While a battery pack is bolted down, its two end poles are already live: 51.2 V, with a fault current of about 5 kA. This part keeps the fitter's key off them, and stays on for good. 40,000 a year.

- Two flat bars, 2 mm thick, start at poles 69 mm apart and run side by side. Each is 30 mm wide up to 12 mm either side of its pole, then narrows to 22 mm at 24 mm.
- Insulating terminal bases begin 52.5 mm along the bars.
- Between the bars stand two earthed M6 bolts, 34 mm along and 15 mm to either side of the middle. Their 10 mm heads lie 9 mm below the bars' undersides and are tightened from above.
- Weld beads lie on the poles, and a 0.4 mm voltage tap leaves each bar on its outer side.
- Room: 24 mm beyond the poles, 18 mm above the bars.

The danger is a key that touches a bar and an earthed bolt, or both bars. Two hoods cover the bars, and a web between the poles joins them, so one piece is placed and bonded in one go. It is injection moulded in flame-retardant PC-ABS; the hollows all face the cells and need no slides.

Each hood has a 2.2 mm roof and 1.6 mm rims, with 0.4 mm of play round the bar. It ends at 52 mm, just before the terminal base.

Beside the bolts the rims alone would end level with the bar's underside. Skirts 22 mm long therefore reach 8 mm deeper, to about 1 mm above the bolt heads. They stand 43 mm apart and the heads span 30 + 10 = 40 mm, so heads and key pass with 1.5 mm on either side.

Over the poles the roof is relieved by 0.6 mm, open to the outside, for the weld and the 0.4 mm tap.

The part in CadQuery (millimetres):

```python
"""Pole cover. Two hoods on one web, bonded on the terminal bars for good; z runs toward the cells. The middle pack bolts and their key pass between its skirts."""

import cadquery as cq

BOTH = (-1, 1)
POLE_PITCH = 97
POLE_D = 16
ROW_OFF = 83
BARRIER_T = 1.6
BAR_W = 30
BAR_T = 2
BAR_END = 12
NECK_W = 22
POLE_GAP = 2 * ROW_OFF - POLE_PITCH  # between the inner poles of the two rows
HOOD_T, HOOD_PLAY, HOOD_REACH, HOOD_RELIEF, HOOD_SKIRT = 2.2, 0.4, 52, 0.6, (22, 10)  # over each terminal bar, up to its terminal base; the skirt: long, deep


def bar_corners(reach, margin=0):
    """A terminal bar's outline about its pole, with a margin round it; the neck runs toward -x."""
    half = [(BAR_END + margin, BAR_W / 2 + margin), (-BAR_END, BAR_W / 2 + margin), (-2 * BAR_END, NECK_W / 2 + margin), (-reach, NECK_W / 2 + margin)]
    return half + [(x, -y) for x, y in reversed(half)]


rim, (long, deep) = HOOD_PLAY + BARRIER_T, HOOD_SKIRT

hood = cq.Workplane("XY").polyline(bar_corners(HOOD_REACH, rim)).close().extrude(HOOD_T + BAR_T, taper=1)
bar = cq.Workplane("XY", origin=(0, 0, HOOD_T)).polyline(bar_corners(HOOD_REACH, HOOD_PLAY)).close().extrude(BAR_T)
skirts = (
    cq.Workplane("XY")
    .pushPoints([(-HOOD_REACH + long / 2, j * ((POLE_GAP - NECK_W - BARRIER_T) / 2 - HOOD_PLAY)) for j in BOTH])
    .rect(long, BARRIER_T)
    .extrude(HOOD_T + deep, taper=1)
)
web = cq.Workplane("XY").center(rim, 0).rect(2 * BAR_END, POLE_GAP).extrude(HOOD_T, taper=1)
# over each pole's weld, and out over its sense tab
reliefs = (
    cq.Workplane("XY", origin=(0, 0, HOOD_T - HOOD_RELIEF))
    .rarray(1, POLE_GAP + POLE_D, 1, 2)
    .rect(POLE_D, 2 * POLE_D)
    .extrude(BAR_T + HOOD_RELIEF)
    .edges("|Z")
    .fillet(3)
)

cover = web
for j in BOTH:
    cover = cover.union(hood.translate((0, j * POLE_GAP / 2, 0)))
cover = cover.union(skirts)
for j in BOTH:
    cover = cover.cut(bar.translate((0, j * POLE_GAP / 2, 0)))

result = cover.cut(reliefs)
```
